Inside the nose of a small tracked robot, two drive shafts meet end to end on the middle line, and this part carries the inner bearing of each. The bearings are flange units 108 mm square, with M10 bolts on an 83 mm square, fitted back to back. Each can push with up to 2.3 kN across the shaft, both mostly the same way, because both tracks pull their sprockets aft.

Measured from the shaft axis, the nose's inside face is 73.5 mm ahead and the floor 115.5 mm below. A 25 degree slope joins them, from 70.4 mm below the axis at the nose to a fold 23 mm behind it. The folds have 4 mm inside radii. From 49 mm above the axis the nose leans back, at 32 degrees from level. A blind nut, 16 mm across, stands 16.7 mm in from the nose, 17 mm above the axis. We need 100 a year.

The loads lie across the shafts and mostly point the same way, so a flat plate on the middle line takes them nearly in its own plane. With both bearings pushing the same way, 4.6 kN acts 115 mm above the floor. Across a 140 mm wide plate of 4 mm that is about 40 MPa, so mild steel will do. One set of four through bolts can hold both bearings.

I laser cut it and weld it to nose, slope and floor. The lower edge follows their inside line, with 8 mm corners that clear the 4 mm folds. The upper front corner is cut off by 30 x 20 mm, because a square one would run into the leaning nose. A notch 20 mm deep and 30 mm high clears the blind nut. The top is 56 mm above the axis, 2 mm over the bearing's flange, and leaves 9 mm of metal above the bolt holes. There is a 48 mm hole on the axis.

The part in build123d (millimetres):

```python
"""Drive bulkhead.

Drawn in the robot's coordinates: the sketch's x is the robot's y and runs aft, and its y is the robot's z, up from the ground.
The shaft axis is at (-476, 218).
"""

import math
from build123d import *

NOSE_Y = -556
BELLY_Z = 100
PLATE = 4
TUB = 2.5
NOSE_LOW = 146
BELLY_ANGLE = 25
FLOOR_SEAM_Y = -400
EDGE_SCREW_X = 222
NOSE_SCREWS = ((0, 235), (102, 177), (EDGE_SCREW_X, 207))  # +-x, z
CLEAR = {3: 3.4, 4: 4.5, 5: 5.5, 6: 6.6, 8: 9, 10: 11, 12: 13.5, 16: 16.5, 20: 21}  # clearance holes
TUB_FRONT = NOSE_Y + PLATE
CHIN_Y = TUB_FRONT + (NOSE_LOW - BELLY_Z) / math.tan(math.radians(BELLY_ANGLE))
SPROCKET = (-476, 218)  # y, z
UNIT_BOLTS = 83
UNIT_HOLE = 48
BULKHEAD_TOP, BULKHEAD_NOTCH = 274, (20, 30)  # it clears a nose boss
SIDES = (1, -1)  # left, right


def pairs(spots):
    """Each spot and its mirror image across x = 0."""
    return [(s * x, y) for x, y in spots for s in (SIDES if x else (1,))]


def grid(w, h):
    return pairs([(w / 2, -h / 2), (w / 2, h / 2)])


def holes(d, spots):
    """Round holes in the sketch that is open."""
    with Locations(*spots):
        Circle(d / 2, mode=Mode.SUBTRACT)


def near(sketch, *spots):
    """The sketch's corners at these spots."""
    return [min(sketch.vertices(), key=lambda v: math.dist((v.X, v.Y), spot)) for spot in spots]


KNEE = (TUB_FRONT + TUB, NOSE_LOW + TUB * math.tan(math.radians(45 - BELLY_ANGLE / 2)))  # corners inside the nose
CHIN = (CHIN_Y + TUB * math.tan(math.radians(BELLY_ANGLE / 2)), BELLY_Z + TUB)

front, back = KNEE[0], FLOOR_SEAM_Y - 10
with BuildPart() as bulkhead:
    with BuildSketch() as outline:
        Polygon((front, BULKHEAD_TOP - 20), KNEE, CHIN, (back, CHIN[1]), (back, BULKHEAD_TOP), (front + 30, BULKHEAD_TOP), align=None)
        fillet(near(outline, KNEE, CHIN, (back, BULKHEAD_TOP)), 8)
        with Locations((front, NOSE_SCREWS[0][1])):
            RectangleRounded(2 * BULKHEAD_NOTCH[0], BULKHEAD_NOTCH[1], 5, mode=Mode.SUBTRACT)
        holes(UNIT_HOLE, [SPROCKET])
        with Locations(SPROCKET):
            holes(CLEAR[10], grid(UNIT_BOLTS, UNIT_BOLTS))
    extrude(amount=PLATE)

result = bulkhead.part
```
